- Holds the reference switch of a travelling carriage on the side of an overhead girder.
- The girder's upright face has four level slots for M8 nuts, 38.1 mm apart; the lowest two are for this part. Datum: that face, at the height midway between these two.
- The switch is 85 mm high, 19 mm deep and 28 mm wide, and stands 28 to 56 mm out from the face. Its flat back is square to the girder. Two 4.5 mm holes run through its depth, 39 mm out and 22 mm above and below the datum.
- Its stem must end 0.8 mm under the passing carriage. It senses aluminium at about 1 mm, so the height needs some adjustment.
- The switch weighs 90 g. It should be possible to reset the height with the switch in place.
- Three a year.

Two faces at right angles, one on the girder and one behind the switch, call for an angle. I saw 76 mm from 50 × 50 × 6 mm angle in 6063-T6; at three a year, bending or milling one would only add work.

The girder leg has two 9 mm holes on the slots' pitch. Their play round the M8 screws lets the bracket move 0.5 mm up or down, which sets the stem's gap. The holes lie 32 mm from the heel, 26 mm in front of the switch's back. The edge of a 14 mm screw head there is level with the front of the 19 mm deep switch, so a straight key reaches it with the switch fitted.

The other leg has two M4 threads right through its 6 mm, so the switch needs no nuts.

The part in FreeCAD (millimetres):

```python
"""Sensor bracket."""

import FreeCAD as App
import Part
from FreeCAD import Vector

CLEARANCE = {2: 2.4, 2.5: 2.9, 3: 3.4, 4: 4.5, 5: 5.5, 6: 6.6, 8: 9}
GRID = 38.1
PLATE_T = 6
SENSOR_BRACKET = (50, 76)
SENSOR_BRACKET_BOLT = 32
HOME_SENSOR_BOLTS = (39, 22)


def clear(at, along, m, depth):
    """A screw's clearance hole."""
    return Part.makeCylinder(CLEARANCE[m] / 2, depth, Vector(*at), Vector(*along))


def tapped(at, along, m, depth):
    """A tapped hole."""
    return Part.makeCylinder(m / 2, depth, Vector(*at), Vector(*along))


def sensor_bracket():
    """An angle along z. Its leg on x lies on the girder, and its leg on y carries the sensor. z = 0 is the angle's end; the brief's datum is the face y = 0 at half the length, z = 38."""
    (leg, length), (y, pitch) = SENSOR_BRACKET, HOME_SENSOR_BOLTS
    outline = [(0, 0), (leg, 0), (leg, PLATE_T), (PLATE_T, PLATE_T), (PLATE_T, leg), (0, leg), (0, 0)]
    profile = Part.Face(Part.makePolygon([Vector(u, v, 0) for u, v in outline]))
    angle = profile.extrude(Vector(0, 0, length))
    bolts = [clear((SENSOR_BRACKET_BOLT, PLATE_T, (length + s * GRID) / 2), (0, -1, 0), 8, PLATE_T) for s in (-1, 1)]
    bolts += [tapped((PLATE_T, y, length / 2 + s * pitch), (-1, 0, 0), 4, PLATE_T) for s in (-1, 1)]
    return angle.cut(bolts)


result = sensor_bracket()
Part.show(result)
```
